A laboratory robot's column turns on a crossed-roller bearing, and this part joins the shoulder gear to the bearing's inner ring and the plate under the column. Heights are from the inner ring's top face; the ring has an 80 mm bore and ten M5 screws on a 97 mm circle.

The gear's output ring, 59.99 mm across with M3 threads every 22.5 degrees on a 54 mm circle, ends at −10. The plate's underside is at +3, with a 44 mm centring bore 3 mm deep. A 19 mm cable tube hangs through the middle by a 38 mm flange, whose underside is at +0.5, on four M3 screws on a 30 mm circle. The gear's 25 mm input shaft ends at −6.5 and needs a 25 x 32 x 4 seal against grease. A fixed ring stands below −12.6. Peak torque is 14.5 N m; 150 are needed a year.

Three pieces must share one axis here, so the hub is a stepped disc turned from 6061-T6 in two chuckings. A 79.99 mm plug centres it in the bearing, a 60 mm recess 2 mm deep takes the gear ring, and a 43.96 mm spigot centres the plate.

A 112 mm flange, 3 mm thick, lies between bearing and plate. The ten M5 screws pass through it, so the column's tilting load goes straight into the bearing and not the gear.

Eight M3 screws take the torque: 14.5 / 0.027 / 8 = 67 N each. Their heads lie in counterbores 4 mm deep, clear of the plate.

The seal sits in a 32 mm bore, 4 mm deep, from below. The tube's flange sits in a 39 mm recess from above. Its M3 holes end 1 mm above the seal's seat, so grease has no way through them. The plug ends at −12, which leaves 0.6 mm to the fixed ring.

The part in build123d (millimetres):

```python
"""Shoulder hub. z = 0 is the robot's underside; the bearing inner ring's top face is at z = 135."""

import math
from build123d import *

PITCH = {2: 0.4, 2.5: 0.45, 3: 0.5, 4: 0.7, 5: 0.8, 6: 1, 12: 1.5, 16: 1.5}
CLEAR = {2: 2.4, 2.5: 2.9, 3: 3.4, 4: 4.5, 5: 5.5, 6: 6.6}
LEAD_IN, PILOT_PLAY = 0.4, 0.04
GEAR_PLAY = 0.01
MAIN_BORE = 80
MAIN_Z = 113
MAIN_W = 22
MAIN_OUTER_PCD = 148
MAIN_INNER_PCD = 97
MAIN_START = 6
MAIN_HOLES = 10
SHOULDER_Z, HUB_FLOOR, HUB_PILOT_D = 101, 135.5, 44
GEAR_OUT_PCD = 54
GEAR_LENGTH = 24
SPLINE_D = 60
WAVE_SHAFT = 25
MOTOR_PCD = 58
TUBE_D = 19
TUBE_PCD = 30
TUBE_FLANGE_D = 38
NOSE_SEAL = (WAVE_SHAFT, 32, 4)
PLATE_Z = 138
ADD, CUT = Mode.ADD, Mode.SUBTRACT
SIDE = Plane.XZ
CENTRE = ((0, 0),)


def polar(radius, angle, about=(0, 0)):
    return about[0] + radius * math.cos(math.radians(angle)), about[1] + radius * math.sin(math.radians(angle))


def bolt_circle(pcd, count, start=0, about=(0, 0)):
    return [polar(pcd / 2, start + 360 * k / count, about) for k in range(count)]


MAIN_OUTER_HOLES, MAIN_INNER_HOLES = (bolt_circle(pcd, MAIN_HOLES, MAIN_START) for pcd in (MAIN_OUTER_PCD, MAIN_INNER_PCD))
SPLINE_HOLES = bolt_circle(GEAR_OUT_PCD, 16, 22.5)
GEAR_OUT_HOLES = SPLINE_HOLES[::2]  # every second hole carries the torque five times over
MOTOR_HOLES, TUBE_HOLES = (bolt_circle(pcd, 4, 45) for pcd in (MOTOR_PCD, TUBE_PCD))


def rounds(d, at=CENTRE):
    with BuildSketch() as sketch:
        with Locations(*at):
            Circle(d / 2)
    return sketch.sketch


def shape(*points):
    """A polygon; a third number rounds that corner."""
    with BuildSketch() as sketch:
        turning = sum(a[0] * b[1] - a[1] * b[0] for a, b in zip(points, [*points[1:], points[0]]))
        Polygon(*(p[:2] for p in points[:: 1 if turning > 0 else -1]), align=None)
        for p in points:
            if len(p) > 2:
                fillet(sketch.vertices().sort_by_distance((*p[:2], 0))[0], p[2])
    return sketch.sketch


def slab(sketch, z0, z1, mode=ADD, on=Plane.XY):
    extrude(on.offset(z0) * sketch, amount=z1 - z0, dir=on.z_dir, mode=mode)


def disc(d, z0, z1, at=CENTRE, mode=ADD, on=Plane.XY):
    slab(rounds(d, at), z0, z1, mode, on)


def drilled(d, z0, z1, at=CENTRE, on=Plane.XY):
    disc(d, z0, z1, at, CUT, on)


def tapped(d, face, depth, at=CENTRE, on=Plane.XY):
    """A blind thread from the face, over a drilled hole two pitches deeper; depth has the sign of its direction."""
    drilled(d, face, face + depth, at, on)
    drilled(d - PITCH[d], face, face + depth + math.copysign(2 * PITCH[d], depth), at, on)


def turned(*profile, mode=ADD):
    """Revolves (diameter, z) points about z; a third number chamfers that corner."""
    points, path = [Vector(p[0] / 2, p[1]) for p in profile], []
    for k, point in enumerate(points):
        beside = (points[k - 1], points[(k + 1) % len(points)])
        path += [point + (p - point).normalized() * profile[k][2] for p in beside] if len(profile[k]) > 2 else [point]
    revolve(SIDE * shape(*((p.X, p.Y) for p in path)), Axis.Z, mode=mode)


spline, pilot, top = SHOULDER_Z + GEAR_LENGTH, MAIN_BORE - GEAR_PLAY, PLATE_Z + 2.5
spigot, (_, seal, width) = HUB_PILOT_D - PILOT_PLAY, NOSE_SEAL
with BuildPart() as part:
    turned((TUBE_D, spline + width), (seal, spline + width), (seal, spline, LEAD_IN), (SPLINE_D, spline), (SPLINE_D, spline - 2, LEAD_IN),
           (pilot, spline - 2, 0.5), (pilot, MAIN_Z + MAIN_W), (112, MAIN_Z + MAIN_W), (112, PLATE_Z, 0.5), (spigot, PLATE_Z), (spigot, top, LEAD_IN),
           (TUBE_FLANGE_D + 1, top, LEAD_IN), (TUBE_FLANGE_D + 1, HUB_FLOOR), (TUBE_D, HUB_FLOOR, LEAD_IN))
    drilled(CLEAR[5], MAIN_Z + MAIN_W, PLATE_Z, MAIN_INNER_HOLES)
    drilled(CLEAR[3], spline, PLATE_Z, GEAR_OUT_HOLES)
    drilled(6.5, PLATE_Z, PLATE_Z - 4, GEAR_OUT_HOLES)
    tapped(3, HUB_FLOOR, -4.5, TUBE_HOLES)

result = part.part
```
